Housing for a three-way laboratory valve, 5,000 a year. It carries hydrofluoric and nitric acid at 3 bar and 60 °C; no metal or fillers.

Datum: where the port axes meet. Ports point to 0°, 180° and 270°.

- Plug: vertical PTFE cylinder, 10.1 mm, gripped by 0.1 mm across, with 3.2 mm passages at datum height. Its 14.4 mm shoulder rests at +6.5; a 15.8 mm retaining ring lies at −6.7.
- Tube: 6.35 ± 0.1 mm, entering 12 mm.
- Nut, each port: 7/16-20 UNF. Tight, it covers 11.6 mm of arm and stops on the port's end. Its collar, 9.65 mm bore and 1.5 mm deep, surrounds that end. Its ferrule needs a 20° cone (per side) opening to 8.5 mm.
- Handle: sweeps 22.3 mm radius overhead; the 270° nut stays 8 mm outside that.

Run ends stay within 32 mm. Tubes pull 10 N sideways, 3 mm beyond the ends.

The acids and the three threaded arms point to injection-moulded PFA. The mould parts through the port axes, so its halves form the threads and a slide forms each port.

The plug's grip stresses the barrel for good, so its wall is about 3 mm. Moulding cannot hold the fit. The bore is cored to 9.7 mm, then annealed and reamed to 10 mm, with a 0.3 mm bevel on top to lead the plug in.

The side arm must reach 22.3 + 8 + 11.6 = 41.9 mm; it is 43 mm. The run arms are 27.7 mm. The 9.4 mm necks keep the wall near 3 mm, and 10 N at the side tube gives 4.7 MPa at the root.

Each socket is 6.55 mm at its shoulder and widens outwards by about 0.6° a side. The plain nose, 9.5 × 1.8 mm, fits inside the nut's collar. Thread turns hidden by the side port's loosely fitted nut are drawn plain.

The part in CadQuery (millimetres):

```python
"""Body."""

from math import ceil, radians, tan

import cadquery as cq

DRAFT, PIN_DRAFT = 1, 0.5  # degrees
EDGE = 0.3
THREAD_D, PITCH, THREAD_L = 11.11, 1.27, 11.2
ROOT_D, ROOT_FLAT, FLANK = 9.6, 0.28, 30  # pitch diameter 10.21, within class 2A
NOSE_D, NOSE_L = 9.5, 1.8
SOCKET_D, SOCKET_L = 6.55, 12
MOUTH_D, CONE = 8.5, 20
ORIFICE_D = 3.2
BARREL_D, BARREL_H = 16, 13
BORE_D, CORED_D = 10, 9.7
ARM_D, ARM_BLEND = 9.4, 0.75
RUN_L, BRANCH_L = 27.7, 43
PORTS = [(0, RUN_L), (180, RUN_L), (270, BRANCH_L)]  # angle about the barrel, length from its axis
NUT_DEPTH = 11.6
MAKE_UP = 1.25  # turns from the ferrule's first touch until the nut's floor meets the nose
NUT_BACK = 2.25  # turns short of that first touch: without a tube the nut is left loose


def slope(angle):
    return tan(radians(angle))


TURNS = round(THREAD_L / PITCH) + 2  # the groove runs out at both ends
RIM_Z = BARREL_H / 2
NUT_ON = NUT_DEPTH - (MAKE_UP + NUT_BACK) * PITCH  # length of arm in the nut
COVERED = ceil((NUT_ON - NOSE_L) / PITCH)  # turns under the nut


def port_plane(angle, length):
    """On a port's end face, z outward."""
    end_face = cq.Plane.named("YZ", origin=(length, 0, 0))
    return cq.Location((0, 0, 0), (0, 0, 1), angle) * cq.Location(end_face)


def port_arm(length):
    """Nose, thread and neck, from the end face back to the barrel's axis."""
    lead, end = (THREAD_D - NOSE_D) / 2 * slope(FLANK), NOSE_L + THREAD_L
    return (
        cq.Workplane("XZ")
        .polyline([(0, 0), (0, -length), (ARM_D / 2, -length), (ARM_D / 2, -end), (THREAD_D / 2, lead - end),
                   (THREAD_D / 2, -NOSE_L - lead), (NOSE_D / 2, -NOSE_L), (NOSE_D / 2, 0)])
        .close()
        .revolve(360, (0, 0, 0), (0, 1, 0))
    )


def port_bore(length):
    """Coned mouth, tube socket with its shoulder, and passage."""
    socket_r = SOCKET_D / 2 + SOCKET_L * slope(PIN_DRAFT)
    passage_r = ORIFICE_D / 2 + (length - SOCKET_L) * slope(PIN_DRAFT)
    cone_l = (MOUTH_D / 2 - socket_r) / slope(CONE)
    return (
        cq.Workplane("XZ")
        .polyline([(0, 0), (0, -length), (ORIFICE_D / 2, -length), (passage_r, -SOCKET_L),
                   (SOCKET_D / 2, -SOCKET_L), (socket_r, -cone_l), (MOUTH_D / 2, 0)])
        .close()
        .revolve(360, (0, 0, 0), (0, 1, 0))
    )


def thread_turn():
    """One right-handed turn of the 60 degree groove."""
    depth = 0.65 * PITCH
    root_r, half_flat = ROOT_D / 2, ROOT_FLAT / 2
    half_mouth = half_flat + depth * slope(FLANK)
    return (
        cq.Workplane("XZ")
        .polyline([(root_r, -half_flat), (root_r + depth, -half_mouth),
                   (root_r + depth, half_mouth), (root_r, half_flat)])
        .close()
        .sweep(cq.Wire.makeHelix(PITCH, PITCH, root_r), isFrenet=True)
    )


def body_moulding():
    """The body with its barrel cored under size. Origin where the port axes meet."""
    groove = thread_turn().val()
    body = cq.Workplane("XY").circle(BARREL_D / 2).extrude(RIM_Z, both=True, taper=DRAFT)
    for angle, length in PORTS:
        body = body.union(port_arm(length).val().moved(port_plane(angle, length)))
    body = body.edges("%BSPLINE").fillet(ARM_BLEND)
    for angle, length in PORTS:
        body = body.cut(port_bore(length).val().moved(port_plane(angle, length)))
    core = (
        cq.Workplane("XY", origin=(0, 0, -RIM_Z))
        .circle(CORED_D / 2)
        .extrude(BARREL_H, taper=PIN_DRAFT)
    )
    body = body.cut(core)
    # Bare turns show their helix; those under the nut are the same thread drawn plain
    for (angle, length), first in zip(PORTS, (0, 0, COVERED)):
        turns = [groove.moved(port_plane(angle, length - NOSE_L - (k + 0.5) * PITCH)) for k in range(first, TURNS)]
        body = body.cut(cq.Workplane("XY").newObject(turns))
    return body


result = (
    body_moulding()
    .faces(">Z")
    .workplane(origin=(0, 0, RIM_Z))
    .cskHole(BORE_D, BORE_D + 2 * EDGE, 90)
)
```
